Design the upright that holds one side of a trolley's control box; two per trolley, 160 a year. Heights are from the axis of the level 20 x 20 mm arm that meets its front face.

Brackets above and below the arm hold it there. They reach from -45 to 45 mm, with M5 screws at 32 mm up and down. The box is 150 mm square, lies against the same front face from 218 to 368 mm, and is held by M5 screws at 248 and 338 mm, tightened from inside the box. The screws' nuts have to stay put at their height while the fitter offers up the box.

When the emergency stop on the box is struck, up to 177 N presses down 37.5 mm ahead of the front face. Both ends stay in the open, where hands and cloths pass.

Four screws come in on one face at different heights, so a slot down that face suits better than four tapped holes. I use anodised 20 x 20 profile in 6063-T6. Nuts with a sprung ball slide in from the top and stay where they are put, and the box can be levelled before it is tightened.

The length is 410 mm. It starts at -45 mm, level with the lower bracket's end, so that bracket bears over its whole leg. It ends at 365 mm, 3 mm below the box's top, so nothing stands up behind the box.

The load is small: 177 N x 47.5 mm to the mast's axis = 8.4 N m, or 12 MPa on a section modulus of about 710 mm³.

Both ends stay open to the hand, so their outer edges are chamfered 0.4 mm, and the chamfer is carried round all four corners of each end at its full size. Cut along the four straight sides only, it would leave an end face that reaches 9.6 mm from the axis each way; the profile's 1.5 mm corner radius reaches only 9.56 mm at its middle, so the chamfer would run out there and leave the corners sharp. Nothing else is machined.

CAD program (build123d, mm):

```python
"""Mast. It stands along z; z = 0 is its middle, 160 mm above the arm's axis."""

import math
from build123d import *

CORE = {3: 2.5, 4: 3.3, 5: 4.2, 12: 10.2}
BREAK = 0.4  # chamfer on cut edges that a hand meets
PROFILE, SLOT_OPEN, SLOT_LIP, SLOT_WIDE, SLOT_DEEP, PROFILE_WEB, PROFILE_R = 20, 6.2, 1.6, 11, 6.1, 1.5, 1.5
MAST_L = 410
SIDES = (-1, 1)


def outlines(plate):
    """The outer edges of both faces of a flat piece."""
    faces = plate.faces().sort_by(Axis.Z)
    return faces[0].outer_wire().edges() + faces[-1].outer_wire().edges()


def profile_section():
    half, lean = PROFILE / 2, PROFILE_WEB / math.sqrt(2)
    slot = [(SLOT_OPEN / 2, half), (SLOT_OPEN / 2, half - SLOT_LIP), (SLOT_WIDE / 2, half - SLOT_LIP), (SLOT_WIDE / 2, SLOT_WIDE / 2 + lean), (half - SLOT_DEEP - lean, half - SLOT_DEEP)]
    with BuildSketch() as section:
        RectangleRounded(PROFILE, PROFILE, PROFILE_R)
        with PolarLocations(0, 4):
            Polygon(*reversed(slot), *[(-x, y) for x, y in slot], align=None, mode=Mode.SUBTRACT)
        Circle(CORE[5] / 2, mode=Mode.SUBTRACT)
    return section.sketch


def profile(length, mitred=False):
    """A length of profile along z, centred; mitred, it is longest on its +x face."""
    with BuildPart() as bar:
        extrude(profile_section(), amount=length / 2, both=True)
        if mitred:
            for s in SIDES:
                split(bisect_by=Plane(origin=(PROFILE / 2, 0, s * length / 2), z_dir=(1, 0, -s)))
    return bar.part


length = MAST_L

with BuildPart() as bar:
    Box(PROFILE, PROFILE, length)
    fillet(bar.edges().filter_by(Axis.Z), PROFILE_R)  # so the chamfer follows the profile's corners
    chamfer(outlines(bar), BREAK)
    add(profile(length), mode=Mode.INTERSECT)

result = bar.part
```
